Please design the lid that keeps falling chips and screws out of a linear module. Its datum is the middle of its underside: x across, y along, z up, in mm.

It rests on two supports, from y 80 to 90.5 and from -80 to -90.5. They have M3 threads at x ±17.5, y ±83.5 for button-head screws with heads 1.65 high. The opening below is 44 wide.

The carriages move under and beside it. Their plates pass at z -0.8, and their pads have inner faces at x ±24. A flat table rides over everything at z 6. The lid must touch none of these. It carries no load beyond its own weight and dropped parts. We build 2,000 modules a year.

One constant section, 181 mm long, covers the opening and both supports, so I extrude it in 6063, saw it and drill four 3.4 mm holes. Black anodising finishes it.

At 45 mm wide it overlaps the opening by 0.5 mm a side and clears the pads by 1.5 mm. The flanges are 2 mm thick. Screw heads on them end at z 3.65, which leaves 2.35 mm under the table.

Stiffness matters because only 0.8 mm separates it from the moving plates. Beads at the edges rise to z 3 and the middle to 2.8. Two channels underneath, 1.1 deep, take out metal. About 30 N at mid-span still closes the gap, reckoned without the screws' clamping, so it isn't a place to lean on. A shallow vee marks each line of screws.

CAD program (build123d, mm):

```python
"""Cover."""

import math
from build123d import *

M3_CLEAR = 3.4
DRILL_POINT = 118
FRAME_L = 160
BLOCK_T = 10.5
COVER_W, COVER_T = 45, 2
COVER_L = FRAME_L + 2 * BLOCK_T
COVER_SCREW_X, COVER_SCREW_IN = 17.5, 3.5  # the second from the support's inner face
BEAD_W, BEAD_H = 1, 3
CROWN_X, CROWN_SLOPE, CROWN_H = 13.5, 0.7, 2.8
FLUTES, FLUTE_DEPTH = (3.2, 7.6, 12.1), 0.2  # the edges of the middle flute and of the outer ones
RELIEF_FROM, RELIEF_TO, RELIEF_DEPTH = 3, 13.2, 1.1
VEE_W, VEE_DEPTH = 0.8, 0.3
COVER_SCREWS = [(i * COVER_SCREW_X, j * (FRAME_L / 2 + COVER_SCREW_IN)) for j in (1, -1) for i in (1, -1)]
LOW = (Align.CENTER, Align.CENTER, Align.MIN)
UP = (0, 0, 1)


def at_z(z, spots):
    return [(x, y, z) for x, y in spots]


def mirrored(half):
    """The whole outline from the corners of its right half."""
    return [*half, *((-x, z) for x, z in reversed(half))]


def point_length(d):
    return d / 2 / math.tan(math.radians(DRILL_POINT / 2))


def holes(mouths, way, *steps, lead=0.0, point=False):
    """Stepped holes from each mouth along way; steps are (diameter, depth), the widest first."""
    with Locations(*[Plane(origin=mouth, z_dir=way) for mouth in mouths]):
        for d, depth in steps:
            Cylinder(d / 2, depth, align=LOW, mode=Mode.SUBTRACT)
        if lead:
            Cone(steps[0][0] / 2 + lead, steps[0][0] / 2, lead, align=LOW, mode=Mode.SUBTRACT)
        if point:
            with Locations((0, 0, depth)):
                Cone(d / 2, 0, point_length(d), align=LOW, mode=Mode.SUBTRACT)


def cover_section():
    """The corners of the extrusion, with z from its underside."""
    edge, flute = COVER_W / 2, CROWN_H - FLUTE_DEPTH
    a, b, c = FLUTES
    return mirrored([
        (RELIEF_FROM, 0), (RELIEF_FROM, RELIEF_DEPTH), (RELIEF_TO, RELIEF_DEPTH), (RELIEF_TO, 0), (edge, 0),
        (edge, BEAD_H), (edge - BEAD_W + 0.3, BEAD_H), (edge - BEAD_W - 0.3, COVER_T),
        (COVER_SCREW_X + VEE_W / 2, COVER_T), (COVER_SCREW_X, COVER_T - VEE_DEPTH), (COVER_SCREW_X - VEE_W / 2, COVER_T),
        (CROWN_X + CROWN_SLOPE, COVER_T), (CROWN_X, CROWN_H),
        (c + FLUTE_DEPTH, CROWN_H), (c, flute), (b, flute), (b - FLUTE_DEPTH, CROWN_H), (a + FLUTE_DEPTH, CROWN_H), (a, flute)])


with BuildPart() as cover:
    with BuildSketch(Plane.XZ):
        Polygon(*cover_section(), align=None)
    extrude(amount=COVER_L / 2, both=True)
    holes(at_z(0, COVER_SCREWS), UP, (M3_CLEAR, BEAD_H))

result = cover.part
```
